If the cold head stops, a spring-loaded poppet must let helium pass from the high to the low side of a brass manifold. This part is what the poppet closes on.

It sits in a cavity 12 mm across with a flat floor, our datum. From the floor's centre a hole of 7 H7 runs 6 mm to the high-pressure gallery.

The poppet has a metal rim, 7.5 mm inside and 10 mm outside, with a rubber face 0.8 mm behind it. The rim must come to rest 1 mm above the floor, with the rubber pressed in by 0.2 mm. The spring then gives 31 N.

The valve should open at about 15.8 bar difference, and never at the working difference of 13.1 bar. Gas pushes the part out of its hole. The helium carries a little oil. Quantity: 300 a year.

The opening pressure fixes the sealing area: 31 N / 1.58 MPa = 19.6 mm², a circle of 5 mm. The land therefore runs from the 4.7 mm bore to 5.3 mm. It is narrow because gas may act anywhere across it. At its outer edge the valve would open at 31 N / 22.1 mm² = 1.40 MPa = 14.0 bar, still above 13.1. A land out to 5.9 mm could open at 11.3 bar, in normal running.

The land stands 2 mm above the cavity's floor and 1 mm above a shoulder 10 mm across. The poppet's rim meets this shoulder once the rubber has sunk 0.2 mm.

A spigot of 7.04 mm presses into the 7 mm hole and needs no thread or seal. It is 5.5 mm long and ends 0.5 mm short of the gallery. Gas pushes on its end with (38.5 − 17.3) mm² × 1.58 MPa = 33 N.

It is turned from brass C360. The land is faced last, with the spigot in a collet, so it runs true to the spigot.

The model, in OpenSCAD:

```openscad
// Bypass seat. Its land lies on z = 0, and the cavity's floor on z = -2.

$fn = 96;

EDGE = 0.3;
SEAT_BORE = 4.7;
SEAT_LAND = 0.3;
SEAT_LIP = 1;
SEAT_D = 10;
SEAT_H = 2;
SEAT_HOLE = 7;
SEAT_PRESS = 0.04;
SEAT_SPIGOT = 5.5;

// Corners of a raised seat round a bore. Its narrow land fixes the area that the gas presses on.
function seat_lip(d, z) =
    let (land = d / 2 + SEAT_LAND)
    [
        [SEAT_D / 2, z - SEAT_LIP - EDGE],
        [SEAT_D / 2 - EDGE, z - SEAT_LIP],
        [land + SEAT_LIP, z - SEAT_LIP],
        [land, z],
        [d / 2, z]
    ];

d = SEAT_BORE;

r = (SEAT_HOLE + SEAT_PRESS) / 2;
end = -SEAT_H - SEAT_SPIGOT;

rotate_extrude()
    polygon(concat(
        [
            [d / 2, end],
            [r - EDGE, end],
            [r, end + EDGE],
            [r, -SEAT_H],
            [SEAT_D / 2, -SEAT_H]
        ],
        seat_lip(d, 0)
    ));
```
